We need the lifting handle for a portable hydraulic pump. It bridges two parallel horizontal steel tubes of 18 mm outside diameter, which form the top of a welded guard cage. Take the datum midway between their axes: the tubes lie at 131.5 mm to either side, at height 0. The highest part under the handle is an air tube whose top is at −49 mm. The product's height limit lies at +89 mm.

The filled pump may weigh 41 kg, so allow 400 N upward at mid-span, from a gloved hand or a hook. It is used outdoors and gets knocked. The cage is coated after it is joined. We build 500 pumps a year with one handle each.

The handle is a beam of 263 mm with 400 N in its middle. Simply supported, that gives 400 × 263 / 4 = 26.3 Nm. A mild steel tube of 20 × 2 mm has a section modulus of 464 mm³, so it sees 57 MPa, or about 67 at the vent hole, with room for a jerk. A solid bar of that diameter would weigh nearly three times as much.

The tube rises at 20 degrees from each side to a level middle, 27 mm above the cage tubes. That lifts the grip clear of them and leaves 66 mm down to the level of the air tube, enough for a glove. Its top is at 37 mm, well under the limit. Two bends of 125 mm radius keep the tube round and give a hook a smooth path.

Each end is coped to the 18 mm tube, so a weld can run round a close joint. A 3 mm hole under mid-span vents it during welding, and it is powder coated with the cage.

The model, in CadQuery:

```python
"""Handle. Y is up and X runs across the cage, from midway between the axes of its tubes."""

from math import cos, radians, sin, tan
import cadquery as cq

WIDTH = 281
HEIGHT = 448
TUBE_D = 18
LEG_Y = (WIDTH - 18) / 2
HOOP_Z = 411
HANDLE_D = 20
HANDLE_WALL = 2
HANDLE_RADIUS = 125
HANDLE_SLOPE = 20
HANDLE_RISE = HEIGHT - HANDLE_D / 2 - HOOP_Z
HANDLE_KNEE = LEG_Y - HANDLE_RISE / tan(radians(HANDLE_SLOPE))
VENT_D = 3
VENT_DEPTH = 4

dx, dy = cos(radians(HANDLE_SLOPE)), sin(radians(HANDLE_SLOPE))
end_x, end_y = LEG_Y - 4 * dx, 4 * dy
setback = HANDLE_RADIUS * tan(radians(HANDLE_SLOPE / 2))  # from a knee to the ends of its bend
bend_x, bend_y = HANDLE_KNEE + setback * dx, HANDLE_RISE - setback * dy

path = (
    cq.Workplane("XY")
    .moveTo(-end_x, end_y)
    .lineTo(-bend_x, bend_y)
    .tangentArcPoint((-HANDLE_KNEE + setback, HANDLE_RISE), relative=False)
    .lineTo(HANDLE_KNEE - setback, HANDLE_RISE)
    .tangentArcPoint((bend_x, bend_y), relative=False)
    .lineTo(end_x, end_y)
)

handle = (
    cq.Workplane(cq.Plane(origin=(-end_x, end_y, 0), xDir=(0, 0, 1), normal=(dx, dy, 0)))
    .circle(HANDLE_D / 2)
    .circle(HANDLE_D / 2 - HANDLE_WALL)
    .sweep(path)
)

# coped to the cage's tubes
hoops = (
    cq.Workplane("XY")
    .pushPoints([(-LEG_Y, 0), (LEG_Y, 0)])
    .circle(TUBE_D / 2)
    .extrude(HANDLE_D, both=True)
)

# vents the handle while it is welded
vent = (
    cq.Workplane("XZ", origin=(0, HANDLE_RISE - HANDLE_D / 2, 0))
    .circle(VENT_D / 2)
    .extrude(-VENT_DEPTH)
)

result = handle.cut(hoops).cut(vent)
```
